A 7-inch touch screen has to sit flat on the curved back of a robot's torso. This part fills the space between them.

Datum: the screen's centre, on the torso's middle line. The screen's seat is an upright plane 122 mm behind the torso's axis. The screen has a flange 196 x 132 x 4 with 3.4 mm holes at ±91 across and ±59 up, and a body 170 x 106 that goes 30 mm deep. It weighs 0.5 kg. The torso has an opening 172 x 108 for it.

The torso's outside at each level is a superellipse, given as height: half width / depth behind the axis / exponent.

- -68: 159 / 107 / 3.2
- -33: 159 / 108 / 3.2
- +2: 154 / 107 / 3.2
- +37: 150 / 103 / 3.2
- +67: 147 / 93 / 3.0

Staff tap the screen all shift, and fitters remove it to reach bolts behind. 150 a year.

The gap to fill runs from about 14 mm near the middle of the back to nearly 40 mm at the upper corners, so no flat frame will do. At 150 a year, I print it in PA12 rather than pay for a mould, then sand it and paint it black.

It is a frame with the same 196 x 132 outline as the screen's flange. A 3 mm face gives the screen its flat seat, and a 3 mm rim runs back to the torso. The rim's rear edge follows the torso's surface, drawn 0.1 mm off it. A print of this size strays by about 0.3 mm either way, and the torso, formed from sheet, by about 0.5 mm. The frame rests on the high spots, so the real line is uneven, at worst 2 x (0.3 + 0.5) = 1.6 mm thick, and needs an adhesive that fills gaps of 2 mm. The opening is 173 x 109, so the screen's body passes with 1.5 mm to spare on each side.

Four 9 mm bosses grow out of the corners of the rim, with 2.3 mm pilot holes 11 mm deep for thread-forming screws. The screen can thus come off while the frame stays bonded to the torso.

The part in CadQuery (millimetres):

```python
"""Screen bezel. Bonded to the back; gives the screen a flat seat.

Drawn about the screen's centre with the seat at z = 0: z points away from the torso, and y points down.
The heights in TORSO are from the floor, where the screen's centre is at 1128.
"""

import math
import cadquery as cq

BACK = -1
TORSO = [(845, 140.8, 105.3, 105.3, 2, 2), (868, 140.8, 105.3, 105.3, 2, 2), (886, 140.8, 105.3, 105.3, 2, 2), (902, 146, 112, 111, 2, 2), (916, 145, 110, 108, 2.1, 2.1),
         (934, 142, 106, 102, 2.2, 2.3), (975, 146, 111, 102, 2.6, 2.7), (1020, 153, 125, 105, 3, 3), (1060, 159, 137, 107, 3.4, 3.2),
         (1095, 159, 137, 108, 3.4, 3.2), (1130, 154, 121, 107, 2.9, 3.2), (1165, 150, 95, 103, 2.2, 3.2), (1195, 147, 78, 93, 2.3, 3),
         (1217, 144, 65, 78, 2.4, 2.8), (1229, 128, 57, 64, 2.4, 2.6), (1233, 95, 53, 56, 2.2, 2.2), (1236, 62, 50, 51, 2, 2), (1243, 48, 47, 47, 2, 2),
         (1254, 47, 47, 47, 2, 2), (1268, 47, 47, 47, 2, 2)]
PAST = 6  # how far a half's surface runs on past its parting
DRAFT = 0.6  # how far a formed half leans in next to its parting
SCREEN_Z, SCREEN_Y, SCREEN_CUT, SCREEN_FACE, SCREEN_SCREWS = 1128, 122, (172, 108), (196, 132), (91, 59)  # 7-inch panel
UPRIGHT = cq.Plane.named("XZ")


def rounded(width, height, radius):
    return cq.Sketch().rect(width, height).vertices().fillet(radius)


def running(lengths):
    """The running totals of some lengths, from 0."""
    totals = [0]
    for length in lengths:
        totals.append(totals[-1] + length)
    return totals


def stretch(run, s):
    """The index of the stretch between running totals in which s lies."""
    return min(sum(r <= s for r in run), len(run) - 1) - 1


def eased(rows, step, sizes=6):
    """Rows at even steps on smooth curves through the given ones; the first columns are sizes."""
    gaps = [math.dist(a[:sizes], b[:sizes]) / math.sqrt(2) for a, b in zip(rows, rows[1:])]
    rates = [[(v - u) / h for u, v in zip(a, b)] for a, b, h in zip(rows, rows[1:], gaps)]
    slopes = [rates[0], *([2 * p * q / (p + q) if p * q > 0 else 0 for p, q in zip(a, b)] for a, b in zip(rates, rates[1:])), rates[-1]]
    run, out = running(gaps), []
    count = round(run[-1] / step)
    for i in range(count + 1):
        k = stretch(run, i * run[-1] / count)
        h, t = gaps[k], (i * run[-1] / count - run[k]) / gaps[k]
        out.append([(1 + 2 * t) * (1 - t) ** 2 * a + t * (1 - t) ** 2 * h * p + t * t * (3 - 2 * t) * b + t * t * (t - 1) * h * q
                    for a, b, p, q in zip(rows[k], rows[k + 1], slopes[k], slopes[k + 1])])
    return [out[0], *([(u + 4 * v + w) / 6 for u, v, w in zip(a, b, c)] for a, b, c in zip(out, out[1:], out[2:])), out[-1]]


def upright(rows, step):
    """Rows of an upright body as chords across its parting, the plane y = 0."""
    return eased([(-a, z, a, z, front, back, m, n) for z, a, front, back, m, n in rows], step)


def spot(row, side, turn, at, lean=0):
    """The point of a row's half section, turn radians from its crest; lean gives draft next to the parting."""
    u0, v0, u1, v1 = row[:4]
    high, power = row[4 + (side < 0)], row[6 + (side < 0)]
    reach = (abs(math.sin(turn)) ** power + abs(math.cos(turn)) ** power) ** (-1 / power)
    across, up = reach * math.sin(turn), reach * math.cos(turn) * high
    across *= 1 - lean * (1 - math.exp(-up / 15)) / max(math.hypot(u1 - u0, v1 - v0) / 2, 20)
    return at.origin + at.xDir * ((u0 + u1 + across * (u1 - u0)) / 2) + at.yDir * ((v0 + v1 + across * (v1 - v0)) / 2) + at.zDir * (side * up)


def net(rows, side, at=UPRIGHT, lean=0, steps=24):
    """Points on one half of a body, evenly spaced along each row and running on past the parting."""
    out = []
    for row in rows:
        fine = [spot(row, side, math.pi * (k / 96 - 0.5), at, lean) for k in range(97)]
        flare = (fine[-1] - fine[0]).normalized() * (PAST * lean / 15)
        fine = [fine[0] - at.zDir * (side * PAST) - flare, *fine, fine[-1] - at.zDir * (side * PAST) + flare]
        run = running((b - a).Length for a, b in zip(fine, fine[1:]))
        marks = [(stretch(run, s), s) for s in (run[-1] * k / steps for k in range(steps + 1))]
        out.append([fine[i] + (fine[i + 1] - fine[i]) * ((s - run[i]) / (run[i + 1] - run[i])) for i, s in marks])
    return out


def grown(points, by):
    """A net moved outward along its normals (inward if by is negative); its first and last rows stay flat."""
    last, wide, out = len(points) - 1, len(points[0]) - 1, []
    normal = lambda i, j: (points[i][min(j + 1, wide)] - points[i][max(j - 1, 0)]).cross(points[min(i + 1, last)][j] - points[max(i - 1, 0)][j]).normalized()
    middle = points[last // 2]
    by *= math.copysign(1, normal(last // 2, wide // 2).dot(middle[wide // 2] - (middle[0] + middle[-1]) * 0.5))
    for i, row in enumerate(points):
        moves = [normal(i, j) * by for j in range(wide + 1)]
        if i in (0, last):
            axis = (row[-1] - row[0]).cross(row[wide // 2] - row[0]).normalized()
            moves = [m - axis * (m - moves[wide // 2]).dot(axis) for m in moves]
        out.append([p + m for p, m in zip(row, moves)])
    return out


def lofted(points, by=0):
    """The solid under a net, grown by so much."""
    rows = grown(points, by) if by else points
    return cq.Solid.makeLoft([
        cq.Wire.assembleEdges([cq.Edge.makeSpline(r, parameters=list(range(len(r)))), cq.Edge.makeLine(r[-1], r[0])])
        for r in rows
    ])


TORSO_ROWS = upright(TORSO, 9)


def torso_body(side, by=0):
    return lofted(net(TORSO_ROWS, side, lean=DRAFT, steps=30), by)


SCREEN_PLACE = cq.Location((0, SCREEN_Y, SCREEN_Z), (1, 0, 0), -90)
SCREW_SPACING = (2 * SCREEN_SCREWS[0], 2 * SCREEN_SCREWS[1])

frame = cq.Workplane("XY").placeSketch(rounded(*SCREEN_FACE, 8)).extrude(-45)
recess = cq.Workplane("XY", origin=(0, 0, -3)).placeSketch(rounded(SCREEN_FACE[0] - 6, SCREEN_FACE[1] - 6, 5)).extrude(-42)
window = cq.Workplane("XY").placeSketch(rounded(SCREEN_CUT[0] + 1, SCREEN_CUT[1] + 1, 6)).extrude(-45)
posts = cq.Workplane("XY", origin=(0, 0, -1)).rarray(*SCREW_SPACING, 2, 2).circle(9 / 2).extrude(-12)
torso = cq.Workplane(obj=torso_body(BACK, 0.1).moved(SCREEN_PLACE.inverse))
screws = cq.Workplane("XY").rarray(*SCREW_SPACING, 2, 2).circle(2.3 / 2).extrude(-11)

result = frame.cut(recess).cut(window).union(posts).cut(torso).cut(screws)
```
